Three spacers hold a drone's cover plate 20.0 ±0.03 mm above its floor plate. From below, an M2 x 8 screw comes through 2.5 mm of floor; from above, an M2 x 6 comes through 1.5 mm of cover, and each is tightened to about 250 N. The two front screws bow the cover down over ledges that press up on it with 50 to 100 N in all, so it pulls each front spacer up with about 20 to 40 N. In a crash the cover pushes the top of each spacer sideways with 21 N. At the tightest place, a neighbouring upright plate stands 3.3 mm from the spacer's axis. The frame flies outdoors in damp grass and every tenth of a gram counts; 6,000 spacers are needed a year.

Round, with a thread in each end, the post is a turning job. Aluminium 6061-T6 keeps it near 0.5 g, and anodising protects it from damp.

The screws reach 5.5 and 4.5 mm into the post, so 6.8 mm of thread at each end leaves room below their tips. The holes are blind, and their countersunk mouths guide the screws.

The ends are 5 mm across, which leaves 0.8 mm to the upright plate at the tightest place. After the chamfer and countersink, a ring of 13.9 mm² carries the screw's 250 N at 18 MPa. Each end tapers over 5 mm to a 3.3 mm waist, which saves about 0.4 g against a plain 5 mm post.

Between the ends, the weakest section is where the waist starts, 5.8 mm from the floor, with the thread still inside. There the crash gives 21 x 14.2 / 3.05 mm³ = 98 MPa and the cover's pull 40 / 5.4 mm² = 7 MPa, together 105 MPa, against 144 MPa allowed. At the floor, the crash gives 21 x 20 = 420 N mm. Without the cover's pull it would take 250 x 2.4 = 600 N mm to tip the post on its rim, but the pull lowers that limit to (250 - 40) x 2.4 = 504 N mm at the front, 20% above the crash. This sets the width of the ends: at 3.8 mm across, the limit would be (250 - 40) x 1.8 = 378 N mm, 42 N mm too low, and a front post could tip. That end still needs a test.

The part in CadQuery (millimetres):

```python
"""Post."""

import math
import cadquery as cq

THREAD_D, THREAD_PITCH = 2, 0.4
POST_L, POST_D, WAIST_D = 20, 5, 3.3  # wide ends, so that a crash doesn't tip the post
COLLAR_L, WAIST_RAMP = 0.8, 5
END_CHAMFER = 0.1
TAP_DRILL = THREAD_D - THREAD_PITCH
THREAD_L, DRILL_L, DRILL_POINT, MOUTH_D = 6.8, 7.8, 118, 2.3


def tapped_holes(length):
    # A countersunk blind M2 hole in each end of a standoff
    major, core, mouth = THREAD_D / 2, TAP_DRILL / 2, MOUTH_D / 2
    point = core / math.tan(math.radians(DRILL_POINT / 2))
    return (
        cq.Workplane("XZ")
        .polyline([(0, 0), (mouth, 0), (major, mouth - major), (major, THREAD_L), (core, THREAD_L),
                   (core, DRILL_L), (0, DRILL_L + point)])
        .close()
        .revolve(360, (0, 0), (0, 1))
        .mirror("XY", (0, 0, length / 2), union=True)
    )


collar, waist = POST_D / 2, WAIST_D / 2
holes = tapped_holes(POST_L)
post = (
    cq.Workplane("XZ")
    .polyline([(0, 0), (collar, 0), (collar, COLLAR_L), (waist, COLLAR_L + WAIST_RAMP),
               (waist, POST_L - COLLAR_L - WAIST_RAMP), (collar, POST_L - COLLAR_L),
               (collar, POST_L), (0, POST_L)])
    .close()
    .revolve(360, (0, 0), (0, 1))
    .faces("|Z").edges().chamfer(END_CHAMFER)
    .cut(holes)
)

result = post
```
